This plate is the base of a quadcopter arm, and its root lies on the craft's flat floor. Take x outward along the arm and y across it, with the motor's axis at x = 80.

- Motor, on top: four M3 threads, two at 8 mm from its axis on a line at -45 degrees to the arm and two at 9.5 mm on the line at +45 degrees. Its shaft end needs a 6 mm hole.
- Leg, underneath: 5 mm wide, with M2 threads at x = 72.5 and 87.5. Nothing may stand up under the motor.
- Two ribs, 4 mm thick, centred on y = ±7.5. They rest on the plate up to x = 11.5, reach down to its underside from there to 43.8, and lie over it again to x = 56, with a skirt outside y = ±8.7. Their threads are M2.5 at (7.7, ±7.5) and M2 at (46.5, ±7.3), and fix a plate thickness of 3.1 mm.

Landing pushes up 17 N at x = 101.6; lift is 6.5 N at the motor. We need 2,000 a year.

The ribs decide the outline. Where they reach down, the plate must pass between inner faces 11 mm apart, so I waist it to 8.8 mm. At the root, forks 4.2 mm wide take the 4 mm ribs with 0.1 mm a side and locate them. Beyond x = 44 it widens to 16.9 mm under the ribs, 0.25 mm short of each skirt, with open notches 2.2 mm wide for the M2 screws.

I rout it from 3.1 mm woven glass epoxy, which needs no tool. The worst section is at a 6 mm vent at x = 62, where 13 mm remains: 17 × 39.6 / 20.8 mm³ = 32 MPa, far below the laminate's strength.

The motor pad is 27.2 mm wide, rounded on one side and with a square corner on the other. The two leg screws are countersunk from above, so the motor sits flat. A central 6 mm hole clears the shaft end.

The part in build123d (millimetres):

```python
"""Arm plate CW."""

from math import cos, pi, radians, sin, tan
from build123d import *

PLATE_T = 3.1  # 3.2 laminate without its copper
INSIDE_R = 1.1  # inside corners, for a 2 mm cutter; those of the forks are 0.8 and need a 1.5 mm one
CLEAR = {2: 2.2, 2.5: 2.7, 3: 3.2}  # clearance holes by thread
MOTOR_AT = 80
RIB_T = 4
RIB_Y = 7.5
ARM_HALF = RIB_Y + RIB_T / 2
ROOT_SCREW = 7.7
TIP_SCREW = (46.5, 7.3)
RIB_STEP = 11.5  # the rib drops beside the plate from here outward
RIB_END = 56
REBATE_FROM = 43.8  # takes the plate's shoulder behind a skirt
SKIRT, PLATE_PLAY = 0.8, 0.25
PLATE_FROM, PLATE_ROOT = 4.5, 11.4  # where it begins, and its half width round the root screws
FORK_END, FORK_PLAY = 13.5, 0.1  # a fork at each root screw locates its rib
PLATE_WAIST = 4.4  # half width between the ribs
PAD_R = 13.6
PAD_VENTS = [(62, 0, 6), (MOTOR_AT, 0, 6), (MOTOR_AT, 10, 3), (MOTOR_AT, -10, 3), (90.3, 10.3, 3)]  # x, y, diameter
MOTOR_CROSS = (16, 19)  # the 16 x 19 M3 motor foot
MOTOR_CLOCK = 45
MOTOR_FOOT = [(MOTOR_CROSS[k % 2] / 2 * cos(k * pi / 2), MOTOR_CROSS[k % 2] / 2 * sin(k * pi / 2)) for k in range(4)]
LEG_SCREW = 7.5  # to each side of the motor's axis
COUNTERSINK = 4.5  # ISO 10642 M2


def rounded(corners, radius=0):
    """A face through corners (x, y) or (x, y, radius)."""
    points = [Vector(c[0], c[1]) for c in corners]
    runs = []
    for k, corner in enumerate(corners):
        here, r = points[k], corner[2] if len(corner) > 2 else radius
        back, on = (points[k - 1] - here).normalized(), (points[(k + 1) % len(points)] - here).normalized()
        half = radians(back.get_angle(on)) / 2
        runs.append((here + back * (r / tan(half)), here + (back + on).normalized() * (r / sin(half) - r), here + on * (r / tan(half))) if r else (here, None, here))
    edges = []
    for (start, middle, end), following in zip(runs, runs[1:] + runs[:1]):
        if middle is not None:
            edges.append(Edge.make_three_point_arc(start, middle, end))
        if (following[0] - end).length > 1e-6:
            edges.append(Edge.make_line(end, following[0]))
    face = Face(Wire(edges))
    return face if face.normal_at().Z > 0 else -face


def at(place, x, y, z=0):
    return tuple(round(v, 3) for v in (place * Pos(x, y, z)).position)


def plate_outline():
    shoulder, notch, tab_end = ARM_HALF - SKIRT - PLATE_PLAY, CLEAR[2] / 2, RIB_STEP - INSIDE_R
    x, y = TIP_SCREW
    outer, inner = ARM_HALF + FORK_PLAY, ARM_HALF - RIB_T - FORK_PLAY
    fork = [(FORK_END, PLATE_ROOT, 0.8), (FORK_END, outer, 0.8), (tab_end, outer, 0.8), (tab_end, inner, 0.8), (FORK_END, inner, 2), (FORK_END + 3, PLATE_WAIST, 2)]
    flank = [(PLATE_FROM, PLATE_ROOT, 1), *fork, (REBATE_FROM + PLATE_PLAY, PLATE_WAIST, INSIDE_R),
             (REBATE_FROM + PLATE_PLAY, shoulder, INSIDE_R), (x - notch, shoulder, 0), (x - notch, y - notch, notch), (x + notch, y - notch, notch), (x + notch, shoulder, 0),
             (RIB_END + 0.3, shoulder, INSIDE_R), (RIB_END + 2, ARM_HALF, 2), (65, ARM_HALF, 12)]
    corner_side = [(76, PAD_R, 12), (MOTOR_AT + PAD_R, PAD_R, 1.5)]
    round_side = [(MOTOR_AT + PAD_R, -PAD_R, PAD_R), (76, -PAD_R, 12)]
    return rounded(flank + corner_side + round_side + [(u, -v, r) for u, v, r in flank[::-1]])


def plate_holes():
    """x, y, diameter"""
    motor = Pos(MOTOR_AT, 0) * Rot(0, 0, MOTOR_CLOCK)
    return PAD_VENTS + [(*at(motor, *p)[:2], CLEAR[3]) for p in MOTOR_FOOT] + [(ROOT_SCREW, y, CLEAR[2.5]) for y in (RIB_Y, -RIB_Y)]


def make_arm_plate_ccw():
    with BuildPart() as plate:
        extrude(plate_outline(), PLATE_T)
        for x, y, d in plate_holes():
            with Locations((x, y, PLATE_T)):
                Hole(d / 2)
        with Locations((MOTOR_AT - LEG_SCREW, 0, PLATE_T), (MOTOR_AT + LEG_SCREW, 0, PLATE_T)):
            CounterSinkHole(CLEAR[2] / 2, COUNTERSINK / 2, counter_sink_angle=90)
    return plate.part


with BuildPart() as plate:
    mirror(make_arm_plate_ccw(), Plane.XZ)

result = plate.part
```
